Mains, data and cooling air all enter the reader at the back, through one panel that closes an opening in the plastic cover. We build 1,200 a year, one panel each.

Datum: chassis top (z 0), its rear edge (y 0), and the opening's middle (x 0, positive to the right seen from the front).
- Opening: x ±110, up to z 80. The cover stands just behind the chassis edge. The chassis ends at x 114.
- Chassis threads: M3 at x -108, -45 and 37, 11 mm in from the edge.
- Mains inlet: x -12, z 44; cut-out 47.5 x 28 mm, M3 screws 40 mm apart vertically.
- DIN socket: x -90, z 44; 16 mm hole, M3 screws 22.2 mm apart vertically.
- Fan, 60 mm: x 73, z 44; 4.8 mm tapping screws on a 50 mm square, which also hold a filter guard over the hole from outside.
- M4 protective earth stud: x -58, z 24, bonded to the chassis.

Take 50 N on the inlet when the cord is plugged in or pulled out.

The panel carries mains parts and the protective earth, so it is metal: 1.5 mm galvanised steel, laser-cut with one fold. The zinc surface conducts, so the stud and the chassis screws make contact without scraping off a coating. The sheet also takes a pressed-in stud and clinch nuts. The inlet needs those nuts, because an M3 thread cut in 1.5 mm would have only three turns.

A foot 16 mm deep is folded forward onto the chassis. Its three holes end about 6 mm before the bend, so folding does not distort them.

The upright is 228 mm wide and 85 mm high. It overlaps the cover's opening by 5 mm at the top, 6 mm at one side and 2 mm at the other, where the chassis ends.

Plugging in bends the fold by 50 x 43 = 2,150 N mm. Shared along its whole length, that is 2,150 x 6 / (228 x 1.5²) = 25 MPa. The stress near the foot's screws is higher and is to be tested.

The fan blows through a 56 mm hole.

CAD program (CadQuery, mm):

```python
"""Rear panel, in the whole reader's coordinates: the brief's datum lies at x 438, y 353.5, z 60."""

import cadquery as cq

NOTCH_Z = 140
DECK = 60
CHASSIS_Y = (22, 353.5)
PANEL_X, PANEL_T, PANEL_FOOT, INLET_AT, SERIAL_AT, EARTH_AT, FAN_AT, FAN = (322, 550), 1.5, 16, (426, 104), (348, 104), (380, 84), (511, 104), (60, 50)
INLET, INLET_PITCH, SERIAL_D, SERIAL_PITCH = (47.5, 28), 40, 16, 22.2  # cut-outs for an IEC 60320 C14 inlet module and a DIN socket
CLEAR = {3: 3.4, 4: 4.5}


def length(span):
    return span[1] - span[0]


def square(pitch, x=0, y=0):
    return [(x + i * pitch / 2, y + j * pitch / 2) for i in (-1, 1) for j in (-1, 1)]


PANEL_SCREWS = [(x, CHASSIS_Y[1] - PANEL_FOOT + 5) for x in (PANEL_X[0] + 8, EARTH_AT[0] + 13, FAN_AT[0] - 36)]
INLET_SCREWS, SERIAL_SCREWS = ([(x, z + s * pitch / 2) for s in (-1, 1)] for (x, z), pitch in ((INLET_AT, INLET_PITCH), (SERIAL_AT, SERIAL_PITCH)))


def panel_cutouts():
    plane = cq.Plane(origin=(0, CHASSIS_Y[1], 0), xDir=(1, 0, 0), normal=(0, -1, 0))
    holes = cq.Workplane(plane).moveTo(*INLET_AT).rect(*INLET).extrude(PANEL_T).edges("|Y").fillet(1)
    for d, points in ((SERIAL_D, [SERIAL_AT]), (3.2, SERIAL_SCREWS), (4.2, INLET_SCREWS), (4, [EARTH_AT]), (5.2, square(FAN[1], *FAN_AT)), (FAN[0] - 4, [FAN_AT])):
        holes = holes.union(cq.Workplane(plane).pushPoints(points).circle(d / 2).extrude(PANEL_T))
    return holes


back, top = CHASSIS_Y[1], NOTCH_Z + 5
bend = 2 * PANEL_T  # outside radius
part = (
    cq.Workplane("YZ", origin=(PANEL_X[0], 0, 0))
    .moveTo(back - PANEL_FOOT, DECK)
    .lineTo(back - bend, DECK)
    .tangentArcPoint((back, DECK + bend), relative=False)
    .lineTo(back, top)
    .lineTo(back - PANEL_T, top)
    .lineTo(back - PANEL_T, DECK + bend)
    .tangentArcPoint((back - bend, DECK + PANEL_T), relative=False)
    .lineTo(back - PANEL_FOOT, DECK + PANEL_T)
    .close()
    .extrude(length(PANEL_X))
)
part = part.cut(panel_cutouts())
part = part.cut(cq.Workplane("XY", origin=(0, 0, DECK)).pushPoints(PANEL_SCREWS).circle(CLEAR[3] / 2).extrude(PANEL_T))

result = part
```
